Two bevel pinions turn on one fixed 12 mm pin in the rover's differential. Tooth forces push them outward, but without load they could wander toward each other and bind. Something on the pin has to keep them apart.

From the middle of the pin: the pinions' front faces are 23.5 mm out on either side. Their bores are 14 mm with a 0.5 mm chamfer, and the faces are flat out to 25 mm across. Behind each pinion there is 0.2 mm of air to the carrier that holds the pin. A pinion that moves 0.43 mm inward from this place has used up the backlash of its teeth and binds. Crosswise, the heads of two shaft screws end 9.6 mm from the pin's axis and turn slowly, by 15° at most. There is grease and no load to speak of. Two a year are enough.

It only has to limit play, so a plain turned sleeve of 6061-T6 will do.

The outside diameter is settled from both sides. It must be more than the 15 mm mouth of the pinions' bores, or the sleeve would slip into them. It must be less than 19.2 mm, or it would touch the screw heads. I take 18 mm: 0.6 mm of air to each head, and a narrow ring of contact on each pinion, which is enough without load.

The length is 47 mm, the full distance between the faces. The 0.2 mm behind each pinion leaves 0.4 mm of play in all, so they are never clamped, and no pinion comes more than 0.2 mm inward. With another 0.2 mm of air at each end the sleeve would be 46.6 mm long, and too short: when one pinion lies against the carrier, the other could come 0.6 mm inward, and its teeth bind at 0.43 mm. The bore is 12.2 mm and slides over the pin by hand. Edges are chamfered 0.5 mm.

The model, in FreeCAD:

```python
"""Pinion spacer."""

import FreeCAD as App
import Part
from FreeCAD import Vector

EDGE = 0.5  # lead-in chamfers
PINION_FRONT = 23.5
CROSS_PIN_D = 12

# From face to face: the air behind the pinions is all the play they need
start = Vector(0, 0, -PINION_FRONT)
outside = Part.makeCylinder(18 / 2, 2 * PINION_FRONT, start)
bore = Part.makeCylinder((CROSS_PIN_D + 0.2) / 2, 2 * PINION_FRONT, start)
spacer = outside.cut(bore)

rims = [e for e in spacer.Edges if isinstance(e.Curve, Part.Circle)]
result = spacer.makeChamfer(EDGE, rims)
Part.show(result)
```
